A pocket crimping tool for cable connectors is closed by this lever. Positions are from the pivot centre.
- Pivot: 5 mm pin, between cheeks 16 mm apart, with a 1 mm washer each side. Swing from 2° below level to 31.5° above.
- With the lever level: 4 mm hinge pin, 11 mm forward, 17.5 mm down; screw block 6 × 10 × 15.4 mm (along, up, across), centre 7.5 mm forward, 7 mm up; seat for the screw's lock nut, 7.5 mm behind.
- A linkage 10.6 mm wide moves inside the lever.
- Stops on a fixed nylon block, 5.6 to 7.9 mm either side of centre: shut, on its top, 33 to 47 mm forward, 6.2 mm down; open, on its rear face, 23.5 mm forward, 8.5 to 16 mm down.
- Two M4 clinch studs on top hold spare tips 13 and 15.5 mm across.
- A soft grip covers the front.
- Loads: 400 N by hand at 115 mm; 3.2 kN at the pivot.
- 30,000 a year.

The linkage has to pass inside and the cheeks outside, so the lever is a channel, open below: 13.6 mm wide in 1.2 mm sheet. That leaves 11.2 mm inside for the 10.6 mm linkage, and 1.2 mm each side for the washers.

It is mild steel S235, pierced, trimmed and folded in a progressive die. At the first grip hole, 75 mm out, 400 N bends it with 16 N·m, about 100 MPa. The pivot is harder on it: 3,200 / (2 × 1.2 × 5) = 267 MPa of bearing pressure, above the steel's yield. The walls are therefore case hardened 0.2 mm deep, and the back is kept soft for the clinch studs.

The walls are deep at the rear, where they take the hinge pin and a window for the screw block. Their lower edges form both stops: a flat that lands on the block's top, and a lobe that meets its rear face. Toward the hand they taper. Three 3 mm holes let the grip key through the back. Two more 3 mm holes alternate with those of the studs.

The model, in OpenSCAD:

```openscad
/*
Handle, lying level with its pivot at the origin, x to the rear.

PIVOT, GUIDE_REAR, GUIDE_SIDE, BELLY_X and LOBE_Z are in the axes of the tool's body, which carries the cheeks and the nylon block.
*/

$fn = 96;
ARC_STEPS = 24; // per rounded corner
eps = 0.01;

PIVOT = [153, 0, 28.5];
PIVOT_HOLE = 5.2;
PIN_D = 4;
GUIDE_REAR = 129.5;
GUIDE_SIDE = 22.3;
OPEN = 31.5;
SHUT = -2;
SWING = OPEN - SHUT;
HANDLE_T = 1.2;
HANDLE_W = 13.6;
HANDLE_BEND = 1;
BACK_Z = 21.5;
BACK_FRONT = -150;
BACK_REAR = -1.5;
HEEL_X = 7.5;
WALL_TOP = BACK_Z - HANDLE_T - HANDLE_BEND;
// on the body: the belly's corner when shut; the lobe's foot when open
BELLY_X = 105.5;
LOBE_Z = 12;
NOOK_X = PIVOT.x + (GUIDE_REAR - PIVOT.x + (PIVOT.z - GUIDE_SIDE) * sin(SWING)) / cos(SWING);

// The point of the handle that lies at x, z of the body when it stands at that angle.
function on_handle(angle, x, z) =
    let (dx = x - PIVOT.x, dz = z - PIVOT.z)
    [dx * cos(angle) - dz * sin(angle), dx * sin(angle) + dz * cos(angle)];

WALL = [
    [BACK_REAR, WALL_TOP, 0],
    [HEEL_X, WALL_TOP, 8],
    [HEEL_X, -3, 6],
    concat(on_handle(OPEN, GUIDE_REAR + 10, LOBE_Z), 8),
    concat(on_handle(OPEN, GUIDE_REAR, LOBE_Z), 1),
    concat(on_handle(SHUT, NOOK_X, GUIDE_SIDE), 2.5),
    concat(on_handle(SHUT, BELLY_X, GUIDE_SIDE), 8),
    [-80, 5, 150],
    [-112, 9.8, 300],
    [BACK_FRONT, 11.7, 6],
    [BACK_FRONT, WALL_TOP, 0]
];
HOLE_FIRST = -15.5;
HOLE_PITCH = 10.7;
HOLE_D = 3;
PLAIN_HOLES = [for (k = [0, 2]) HOLE_FIRST - k * HOLE_PITCH];
TIP_HOLES = [for (k = [1, 3]) HOLE_FIRST - k * HOLE_PITCH];
KEY_HOLES = [-75, -100, -125]; // the grip flows through them
HINGE = [-11, 0, -17.5];
SCREW_Z = 7;
NUT_X = -7.5;
NUT_T = 6;
NUT_H = 10;
NUT_R = 1;
NUT_PLAY = 0.2;
STUD_D = 4;

// The arc that rounds corner c between its neighbours p and q.
function rounded(p, c, q, radius) =
    let (
        u = (p - c) / norm(p - c),
        v = (q - c) / norm(q - c),
        half = acos(u * v) / 2,
        centre = c + (u + v) / norm(u + v) * radius / sin(half),
        from = c + u * radius / tan(half) - centre,
        start = atan2(from.y, from.x),
        sweep = (cross(u, v) < 0 ? 1 : -1) * (180 - 2 * half)
    )
    [for (k = [0 : ARC_STEPS])
        let (a = start + sweep * k / ARC_STEPS)
        centre + radius * [cos(a), sin(a)]];

// A face through corners [x, y, radius].
module outline(rows) {
    n = len(rows);
    points = [for (row = rows) [row.x, row.y]];
    polygon([
        for (i = [0 : n - 1])
            each rows[i].z == 0
                ? [points[i]]
                : rounded(points[(i + n - 1) % n], points[i], points[(i + 1) % n], rows[i].z)
    ]);
}

// An arch with quarter-round shoulders, its feet reaching below the x axis.
module arch(flat, radius, foot) {
    polygon(concat(
        [[flat + radius, -foot]],
        [for (k = [0 : ARC_STEPS])
            let (a = 90 * k / ARC_STEPS)
            [flat + radius * cos(a), radius * sin(a)]],
        [for (k = [0 : ARC_STEPS])
            let (a = 90 + 90 * k / ARC_STEPS)
            [-flat + radius * cos(a), radius * sin(a)]],
        [[-flat - radius, -foot]]
    ));
}

// The web and both bends of a channel, its bends ending just inside the walls.
module trough(width, thickness, bend, length) {
    outer = bend + thickness;
    flat = width / 2 - outer;
    translate([BACK_FRONT, 0, WALL_TOP])
        rotate([90, 0, 90])
            linear_extrude(length)
                difference() {
                    arch(flat, outer, eps);
                    arch(flat, bend, 2 * eps);
                }
}

module pin_holes() {
    circle(d = PIVOT_HOLE);
    translate([HINGE.x, HINGE.z])
        circle(d = PIN_D);
}

module nut_slot() {
    translate([NUT_X, SCREW_Z])
        offset(r = NUT_R)
            offset(delta = -NUT_R)
                square([NUT_T + NUT_PLAY, NUT_H + NUT_PLAY], center = true);
}

module walls() {
    for (side = [0, 1])
        mirror([0, side, 0])
            translate([0, HANDLE_T - HANDLE_W / 2, 0])
                rotate([90, 0, 0])
                    linear_extrude(HANDLE_T)
                        difference() {
                            outline(WALL);
                            pin_holes();
                            nut_slot();
                        }
}

module back_holes(xs, d) {
    for (x = xs)
        translate([x, 0, BACK_Z / 2])
            cylinder(d = d, h = BACK_Z / 2 + eps);
}

module handle() {
    difference() {
        union() {
            trough(HANDLE_W, HANDLE_T, HANDLE_BEND, BACK_REAR - BACK_FRONT);
            walls();
        }
        back_holes(TIP_HOLES, STUD_D);
        back_holes(concat(PLAIN_HOLES, KEY_HOLES), HOLE_D);
    }
}

handle();
```
